A toy off-road car has four road wheels, each a hard polypropylene tyre with a visible centre. Design that centre. It joins tyre and axle and should look like a spoked alloy wheel.

Distances run outward along the axle from the tyre's inner edge.

- The tyre has a web from 7.6 to 9.4 mm with a 5.91 mm hole. Outside the web is a round pocket, 26.1 mm wide at the web and 26.3 mm at its mouth, which ends at 13.8 mm.
- The axle is 2.5 mm steel, knurled over about 4.5 mm near its end, which lies at 11.4 to 11.5 mm.
- A fixed bearing piece reaches out to 6.0 mm; do not touch it.
- The wheel carries 2 N in play, and must stay on the axle at a 90 N pull and keep the tyre on.
- It is used indoors by children of three and up.
- 800,000 a year.

Looks and grip both fall to this piece, so I mould it in silver-grey ABS, which needs no paint and holds a knurl well.

A 6 mm stem goes through the tyre's web, 0.09 mm tight, and ends at 6.2 mm, 0.2 mm short of the bearing piece. The rim, 26 mm wide, sits against the web from outside, so the tyre cannot slip off over the hub.

The bore is 2.47 mm, blind and 5.6 mm deep, with a lead-in. The face stays closed and hides the axle. A 90 N pull puts 90/(3.14 x 2.5 x 4.5) = 2.5 MPa of shear on the plastic round the knurl, which ABS bears easily. But the hub would slide off before it sheared. The 0.03 mm of squeeze presses on the axle with about 15 MPa, so 90 N needs a friction of 2.5/15 = 0.17. A new hub has that. Once the ABS has relaxed to half the pressure it needs 0.34, which only the bite of the knurl can be trusted to give. So the 90 N hold is still open: hubs that have sat on their axles for some weeks must pass that pull before the series starts. If they slip, the axle needs a higher knurl.

Seven spokes, 2.4 mm wide, join a rim about 2 mm thick to the middle. The spaces between them are open, so no thick disc can sink, and the black web shows behind. Beads and bolt heads are drafted to leave the mould in the same direction. The gate is on the rim, where the tyre covers it.

CAD program (CadQuery, mm):

```python
"""Wheel hub."""

import math
import cadquery as cq

ABS_GRIP = 0.03


def post(d, foot, top, draft=0.6):
    """A round boss or hole, d across at its foot."""
    height = abs(top - foot)
    taper = height * math.tan(math.radians(draft))
    way = cq.Vector(0, 0, math.copysign(1, top - foot))
    return cq.Workplane(obj=cq.Solid.makeCone(d / 2, d / 2 - taper, height, cq.Vector(0, 0, foot), way))


def ring_of(shape, radius, count):
    """Copies of a shape, evenly spaced around the axle."""
    return cq.Workplane("XY").polarArray(radius, 0, 360, count).eachpoint(lambda loc: shape.val().moved(loc))


TYRE_W, TYRE_WEB = 13.8, 7.6
HUB_D, SPOKES, HUB_BEADS, HUB_STEM_D, HUB_STEM_END = 26, 7, 28, 6, 6.2
SPOKE_BACK = TYRE_W - 2.6
AXLE_D = 2.5


def make_wheel_hub():
    r, back, face = HUB_D / 2, TYRE_WEB + 1.8, TYRE_W

    # rim
    hub = (
        post(HUB_D, back, face - 0.5, 1)
        .cut(post(HUB_D - 4, face, SPOKE_BACK, 3))
        .cut(post(HUB_D - 3.4, back - 0.1, SPOKE_BACK, 3))
    )
    hub = hub.union(ring_of(post(1.5, face - 0.6, face, 15), r - 1.1, HUB_BEADS))

    # spokes
    length, width, height = r - 4.4, 2.4, face - SPOKE_BACK
    draw = 2 * height * math.tan(math.radians(6))
    profile = (
        cq.Workplane("XZ")
        .polyline([(2, back), (r, back), (r, face - 1.3), (9, face - 0.5), (2, face - 1.2)])
        .close()
        .extrude(2, both=True)
    )
    spoke = (
        cq.Workplane("XY", origin=(3 + length / 2, 0, SPOKE_BACK))
        .rect(length, width)
        .workplane(offset=height)
        .rect(length - draw, width - draw)
        .loft(ruled=True)
        .intersect(profile)
    )
    nut = post(1.7, SPOKE_BACK, face - 0.2, 5).faces(">Z").edges().fillet(0.4)
    for k in range(SPOKES):
        hub = hub.union(spoke.rotate((0, 0, 0), (0, 0, 1), 360 * k / SPOKES))
    hub = hub.union(ring_of(nut, 4.6, SPOKES))

    # centre and stem
    cap = post(7, face - 1.1, face + 0.6, 8).faces(">Z").edges().fillet(1.4)
    stem = (
        cq.Workplane("XY", origin=(0, 0, HUB_STEM_END))
        .circle(HUB_STEM_D / 2)
        .extrude(back + 0.1 - HUB_STEM_END)
        .faces("<Z")
        .edges()
        .fillet(0.4)
    )
    hub = (
        hub.union(post(10.6, SPOKE_BACK, face - 1, 3))
        .union(cap)
        .union(post(7.2, SPOKE_BACK + 0.1, back))
        .union(stem)
    )

    # axle hole, with a chamfer at its mouth
    bore = AXLE_D - ABS_GRIP
    return (
        hub.cut(cq.Workplane("XY").circle(bore / 2).extrude(face - 2))
        .cut(post(bore + 0.7, HUB_STEM_END - 0.05, HUB_STEM_END + 0.45, 45))
    )


result = make_wheel_hub()
```
